- A safety scanner stands out at each rear corner of a driverless vehicle, between two 12 mm steel guard plates. This part carries the lower plate, which touches nothing else. Make 20 a year.
- Heights are from the floor, depths from the outer face of the vehicle's steel end plate.
- Upper guard plate: underside at 238, itself fixed to the end plate. Lower one: top at 90, starting 7 out from the end plate.
- A removable skirt, 5 thick with its top at 118, lies on the end plate and is put in from below.
- The scanner sees everything more than 100 out. This part stands inboard of it and must stay out of its view.
- Worst knock: 2.4 kN straight against the lower plate's edge, 240 mm to one side of this part.

A single upright plate between the two guards does the job, laser-cut from 20 mm S235 and welded on three sides.

- It fills the height from 90 to 238, so both guard plates meet its ends squarely.
- It reaches 95 out, 5 short of the line where the scanner begins to see.
- The back edge is stepped. From 126 up it lies on the end plate, which gives a weld 112 high. Below that it stands back 7, so the skirt passes with 2 mm in front of it and 8 above.
- The knock twists the post: 2.4 kN × 240 = 576 N m. In the 88 × 20 neck beside the skirt that is about 576,000/(0.29 × 88 × 20²) = 56 MPa of shear, well inside what mild steel bears. Twist is why the plate is thick.

The model, in CadQuery:

```python
"""Guard post. It hangs the lower guard plate (SOLE) from the upper one and the end plate, clear of the skirt.

z is the height from the floor; y = 0 is the end plate's outer face, and -y points out.
"""

import cadquery as cq

DECK = 250
SKIRT_T = 5
SKIRT_TOP = 118
GUARD_T = 12
SOLE_Z = 78
SOLE_GAP = SKIRT_T + 2
POST_T = 20
POST_OUT = 95

low, step, top = SOLE_Z + GUARD_T, SKIRT_TOP + 8, DECK - GUARD_T
post = (
    cq.Workplane("YZ")
    .workplane(offset=-POST_T / 2)
    .polyline([(0, top), (-POST_OUT, top), (-POST_OUT, low), (-SOLE_GAP, low), (-SOLE_GAP, step), (0, step)])
    .close()
    .extrude(POST_T)
)

result = post
```
